- The fixed catch for the lid latch of a laboratory instrument. A sprung plastic hook rides over it as the lid shuts, then grips underneath.
- Datum: the latch's pivot axis with the lid shut.
- Hook: 41 mm wide. Its gripping face is 11.0 mm below the pivot and reaches 3.2 mm forward of it. Its leading ramp stands 62 degrees from level.
- Housing: a seat facing down, 8.8 mm below the pivot, with 3.5 mm screws from below at x = ±29 mm, 16 mm forward. The keeper reaches the hook through a slot 44 mm wide.
- Load: about 100 N upward. Cap pressure gives 150 x 114 / 220 = 78 N and the lid's gasket 42 x 114 / 220 = 22 N.
- Lid pressure should have little leverage to turn the hook open.
- About 1,000 closings a year for five years, at 30 temperature cycles a run.
- Exposed to wiping with 70% ethanol. 1,500 needed each year.

A plastic hook slides over this edge thousands of times, so the edge must be smooth and must not rust. I laser-cut the keeper from stainless 304, grind a bevel and tumble it. On zinc-coated sheet the grinding would bare the steel just where the hook rubs.

Seat and hook lie 2.2 mm apart in height. A 2 mm plate fills that and leaves 0.2 mm for the hook to slip under.

A 40 mm tongue reaches to 1 mm forward of the pivot. The hook then has 2.2 mm of grip, and the lid's pull passes close to the pivot. 

The bevel stands 60 degrees from level, nearly parallel to the hook's ramp, so the two slide on faces and no sharp corner digs in. Below it, a 0.6 mm upright land keeps the edge from being a knife. The body is 70 mm wide to take both screws.

CAD program (CadQuery, mm):

```python
"""Keeper, as fitted: -y is forward and z is up. The latch's pivot axis lies at y = -63, 10.8 mm above the keeper's underside at z = 0."""

import math
import cadquery as cq


def sin(a): return math.sin(math.radians(a))


def cos(a): return math.cos(math.radians(a))


def both(*spots): return [(s * x, y) for x, y in spots for s in (1, -1)]


PIVOT_Y = -63
HOOK_HALF = 20.5
KEEPER_Y, KEEPER_SCREWS = PIVOT_Y - 1, both((29, -79))  # its edge lies only 1 mm forward of the pivot, so that lid pressure has little leverage on the hook
KEEPER_BEVEL, KEEPER_LAND = 60, 0.6
STEEL = 2

x, y = KEEPER_SCREWS[0]
tongue = (
    cq.Workplane("XY")
    .center(0, (KEEPER_Y + y) / 2)
    .rect(2 * HOOK_HALF - 1, KEEPER_Y - y)
    .extrude(STEEL)
)
screw_holes = cq.Workplane("XY").pushPoints(KEEPER_SCREWS).circle(1.9).extrude(STEEL)
bevel = (
    cq.Workplane(cq.Plane(
        origin=(0, KEEPER_Y, KEEPER_LAND),
        xDir=(1, 0, 0),
        normal=(0, sin(KEEPER_BEVEL), cos(KEEPER_BEVEL)),
    ))
    .rect(2 * HOOK_HALF, 10)
    .extrude(5)
)

keeper = (
    cq.Workplane("XY")
    .center(0, y + 0.5)
    .rect(2 * x + 12, 10)
    .extrude(STEEL)
    .union(tongue)
    .edges("|Z").fillet(1.5)
    .cut(screw_holes)
    .cut(bevel)  # the hook's ramp slides on it
)

result = keeper
```
